- What it does: spreads the light of three small lamps into one round, coloured eye on a toy's head.
- Datum: middle of the eye on the head's surface; z forward, level. All mm.
- The surface there leans back 45°. The hole runs along z, 6.2 across at the datum, with 0.5° of draft a side, widening forward.
- Inside the head is a flat seat parallel to the leaning surface, 2.9 beneath it.
- The lamp board's face is at z −11.5. Leave 1.5 for the lamps.
- It must look round from the front and must not turn.
- A child may press, pick or pull at it from outside, and the toy falls from 850 mm.
- Quantity: 100,000 a year, two per toy.

Hard to crack and open to light means polycarbonate, moulded. Nothing in the shape spreads the light: in a clear grade the three lamps would show through the smooth front as three dots. So it is moulded in a milky, light-diffusing grade, which costs some brightness.

The body is a round shaft along z, 5.8 to 6.0 across, so the eye looks round from the front although the surface leans. A flange 8 across and 1.1 thick leans at the same 45° and lies on the seat inside. It cannot pass the 6.2 hole, so the lens cannot be pulled out. Its slope also stops the lens from turning. Glue on the flange holds it against a push.

A bore of 3.8 from behind leaves a front about 1.6 thick and walls near 1.1, so there is no thick core to sink or form voids. The shaft ends at z −9.7, which leaves 1.8 for the lamps. The face is slightly domed, with a radius of 40, and lies 0.2 below the head's surface. The mould parts on the slant, through the flange. So the shaft narrows away from the flange both ways: forward from 6.0 across at z −7.1, and backward from 6.0 across at z −2.7. Each cone is cut off on the slant within the flange. A draft that turned at z −4.9 all round would leave an undercut of about 0.02 in each half of the mould.

CAD program (build123d, mm):

```python
"""Eye lens, moulded in a milky, light-diffusing polycarbonate."""

import math
from build123d import *

def tan(degrees):
    return math.tan(math.radians(degrees))


DRAFT = 0.5
EYE_D = 6
EYE_LEAN = 45
LENS_SINK, LENS_CROWN_R = 0.2, 40
LENS_SEAT, LENS_WALL, LENS_FLANGE_D, LENS_L = 2.9, 1.1, 8, 9.7
FRONT_ROOT, BACK_ROOT = -8, -1.8  # the shaft's two cones start here, just beyond the slanted cut within the flange


def post(d, x, y, z0, z1, draft=DRAFT):
    plane, height = Plane((x, y, z0), z_dir=(0, 0, z1 - z0)), abs(z1 - z0)
    return Solid.make_cone(d / 2, d / 2 - height * tan(draft), height, plane) if draft else Solid.make_cylinder(d / 2, height, plane)


def prism(sketch, z0, z1, draft=DRAFT):
    solid = Solid.extrude(sketch.face(), (0, 0, abs(z1 - z0)))
    if draft:
        solid = solid.draft([face for face in solid.faces() if face.bounding_box().size.Z > 0.01], Plane.XY, draft)
    return Pos(0, 0, z0) * (solid if z1 > z0 else solid.mirror(Plane.XY))


def oblong(x0, x1, y0, y1, r=0):
    with BuildSketch() as sketch:
        with Locations(((x0 + x1) / 2, (y0 + y1) / 2)):
            RectangleRounded(abs(x1 - x0), abs(y1 - y0), r) if r else Rectangle(abs(x1 - x0), abs(y1 - y0))
    return sketch.sketch


def rib(x0, x1, y0, y1, z0, z1, r=0, draft=DRAFT):
    return prism(oblong(x0, x1, y0, y1, r), z0, z1, draft)


def block(x0, x1, y0, y1, z0, z1):
    return rib(x0, x1, y0, y1, z0, z1, draft=0)


def behind_face(depth, size=24):
    """In the eye's own frame: what lies deeper than depth under its leaning face."""
    return Rot(-EYE_LEAN, 0, 0) * block(-size / 2, size / 2, -size / 2, size / 2, -depth - size, -depth)


crown = Rot(-EYE_LEAN, 0, 0) * Pos(0, 0, -LENS_SINK - LENS_CROWN_R) * Rot(0, 90, 0) * Solid.make_sphere(LENS_CROWN_R)
behind_parting = behind_face(LENS_SEAT + LENS_WALL / 2)
with BuildPart() as lens:
    # the shaft narrows both ways from the slant on which the mould parts: first its front
    add(post(EYE_D, 0, 0, FRONT_ROOT, 5).cut(behind_parting))
    add(crown, mode=Mode.INTERSECT)
    # leaning flange, the shaft's back, and the hollow that faces the lamps
    add((post(LENS_FLANGE_D, 0, 0, -LENS_L, 2, 0) & behind_face(LENS_SEAT)).cut(behind_face(LENS_SEAT + LENS_WALL, 30)))
    add(post(EYE_D, 0, 0, BACK_ROOT, -LENS_L) & behind_parting)
    add(post(EYE_D - 2 * LENS_WALL, 0, 0, -LENS_L, 2) & behind_face(1.8), mode=Mode.SUBTRACT)

result = lens.part
```
